- Closes the top of a fuse holder, clamps the fuse link and is the holder's upper contact: 100 A continuous, 12.5 kA in a fault.
- Datum: axis and top face of the neck it screws on. The neck has an M22 x 1.5 thread for 11 mm, then a 5 mm relief down to a shoulder.
- The link's button, 19 mm across and 2 mm thick, lies on the top face.
- The mating contact is a conical socket in a sprung copper strip. Its rim is 16 mm across and 16.1 mm above the datum. A rivet in its roof comes down to 2.3 mm above the rim.
- The strip presses down with 110 N. The cap must snap in and out sideways.
- A lineman pulls the holder open 486 mm from its pivot, with 50 to 200 N. The socket's rim is 555 mm from the pivot.
- It comes off at every link change, by hand or spanner, after years of weather at -40 to 45 °C.
- Yearly need: 20,000.

The opening pull sets the shape of the top. A dome of 16 mm radius meets the 16 mm rim at 30 degrees off the axis. Without friction it slips out at 110 × tan 30° = 64 N, which is 64 × 555 / 486 = 73 N at the lineman's hand. Friction adds to that, and there is room for it below 200 N.

A full dome would come within 0.2 mm of the rivet. I flatten the tip to 6 mm across, which leaves about 0.4 mm.

The threaded hole is 13 mm deep: 11 mm of neck and 2 mm of button. The cap therefore tightens on the button and stays 5 mm off the shoulder. A 3 mm relief at the bottom gives the thread room to run out.

The metal above the button is solid, and still about 200 mm² at the contact circle, so 100 A is no burden. I can choose phosphor bronze for wear and a sound thread. The basic shape is round, so it is turned from bar. The 28 mm barrel is knurled for fingers, and two milled flats 18 mm apart take a spanner. They stay outside the 16 mm contact circle.

CAD program (build123d, mm):

```python
"""Cap, from its open end, which lies 11 mm below the neck's top face."""

from math import sqrt
from build123d import *

NECK_L = 16
RELIEF_L = 5
THREAD_D = 22
CAP_D, CAP_BARREL, CAP_CHAMFER, CAP_EDGE, CROWN_D = 28, 17, 2.5, 1, 21  # the barrel has a fine knurl
CAP_H, DOME_R, TIP_R, CAP_AF, FLATS_Z = 29, 16, 3, 18, 18
DOME_Z = CAP_H - sqrt(DOME_R**2 - TIP_R**2)
CAP_RELIEF_D, CAP_RELIEF_L = 22.4, 3
BUTTON_T = 2
CAP_DEPTH = NECK_L - RELIEF_L + BUTTON_T
UP, HANG = (Align.CENTER, Align.CENTER, Align.MIN), (Align.CENTER, Align.CENTER, Align.MAX)
CROWN_Z = DOME_Z + sqrt(DOME_R**2 - (CROWN_D / 2) ** 2)

with BuildPart() as cap:
    Cylinder(CAP_D / 2, CAP_BARREL, align=UP)
    chamfer(cap.edges().sort_by(Axis.Z)[-1], CAP_CHAMFER)
    chamfer(cap.edges().sort_by(Axis.Z)[0], CAP_EDGE)
    with BuildSketch(Plane.XZ):
        with BuildLine():
            Polyline((TIP_R, CAP_H), (0, CAP_H), (0, CAP_BARREL), (CROWN_D / 2, CAP_BARREL), (CROWN_D / 2, CROWN_Z))
            RadiusArc((TIP_R, CAP_H), (CROWN_D / 2, CROWN_Z), DOME_R)
        make_face()
    revolve(axis=Axis.Z)
    with Locations((0, 0, FLATS_Z)), GridLocations(0, CAP_AF + CAP_D, 1, 2):
        Box(CAP_D, CAP_D, CAP_H, align=UP, mode=Mode.SUBTRACT)
    Cylinder(THREAD_D / 2, CAP_DEPTH, align=UP, mode=Mode.SUBTRACT)
    with Locations((0, 0, CAP_DEPTH)):
        Cylinder(CAP_RELIEF_D / 2, CAP_RELIEF_L, align=HANG, mode=Mode.SUBTRACT)

result = cap.part
```
